Job: stiffen the corner between an upright and the horizontal beam under it, on their inner faces, which are flush. Six pieces a year.

Measure from the upright's front face, rearward positive, and from the beam's top. The upright has M8 threads 25 behind its front, at 35 high and every 50 mm above. The beam has M8 threads 25 below its top, every 50 mm along, one of them at zero. The upright has a groove from 44 to 66 that must stay open.

A deck plate lies on the beam up to 165 in front of the upright. A cross rib fills the space between the uprights from 255 upwards. Take 435 N m as this corner's share of the forward bending. The room is dry, but parts may wait in a damp store.

An 8 mm plate of S235, laser-cut, carries this in its own plane and needs no bending or welding.

It is 173 mm wide and 255 mm high. The front edge is at -130, 35 mm short of the deck, the rear edge at 43, just before the groove, and the top at 210, 45 mm below the rib. A slanted edge joins the two legs and removes the corner that carries little.

Three screws clamp it to each beam, and two dowels carry the load. The dowels are 100 mm apart, so 435 N m puts about 4.4 kN on each. At the lower dowel on the upright the plate is still 141 mm wide: 435,000 × 6 / (8 × 141²) = 16 MPa before the hole is taken off.

The holes are 9 mm for M8, so the plate can settle on both beams before it is tightened. After that, friction alone would be too little: an M8 of class 8.8 clamps with about 17 kN, which at a friction of 0.15 grips 2.55 kN. The outer screws of a leg are also 100 mm apart, so the plate would slip at about 255 N m, not 435. That is why each leg has two 10 x 20 dowels: on the upright's row of screws at 60 and 160 high, and on the beam's row at 25 and -75. The laser leaves their holes out. The fitter drills and reams them through the tightened plate and the beams' 11 mm walls, and sets the dowels flush with retaining compound. The designers of the upright and the beam are asked to add these 10 mm holes to their drawings, marked as drilled at assembly, not before. A dowel's 4.4 kN is 54 MPa on the plate's hole. Corners have a 4 mm radius. Zinc plating covers the damp store.

The part in build123d (millimetres):

```python
"""Inner gusset."""

from build123d import *

UP = (0, 0, 1)
CLEARANCE = {5: 5.5, 6: 6.6, 8: 9}
DOWEL_D = 10  # ISO 2338
WEB = 8
PLATE = 10
CORNER_R = 4
BEAM = 110
HALF = BEAM / 2
PITCH, ROW = 50, 30  # M8 holes along a face, and to each side of its middle
ROW_EDGE = HALF - ROW
COLUMN_L = 1600
INNER_GUSSET_OUTLINE = ((-130, -45), (43, -45), (43, 210), (-10, 210), (-130, 5))


def at(origin, z_dir=UP, x_dir=None):
    return Plane(origin=origin, x_dir=x_dir, z_dir=z_dir).location


def grid(length):
    return range(PITCH // 2, length, PITCH)


INNER_GUSSET_HOLES = [(ROW_EDGE, PLATE + z) for z in grid(COLUMN_L)[1:4]] + [(-k * PITCH, -ROW_EDGE) for k in range(3)]
# Midway between the beams' threads
INNER_GUSSET_DOWELS = [(ROW_EDGE, PLATE + k * PITCH) for k in (1, 3)] + [(k * PITCH / 2, -ROW_EDGE) for k in (1, -3)]


def mouths(points, way):
    return Locations(*[at(p, way) for p in points])


def drilled(points, d, way=UP, depth=None):
    with mouths(points, way):
        Hole(d / 2, depth)


def plate(corners, thickness, radius=CORNER_R):
    with BuildSketch() as outline:
        Polygon(*corners, align=None)
        fillet(outline.vertices(), radius)
    extrude(outline.sketch, thickness, dir=UP)


with BuildPart() as p:
    plate(INNER_GUSSET_OUTLINE, WEB)
    drilled(INNER_GUSSET_HOLES, CLEARANCE[8])
    drilled(INNER_GUSSET_DOWELS, DOWEL_D)  # not laser-cut: drilled and reamed in line with the beams' walls

result = p.part
```
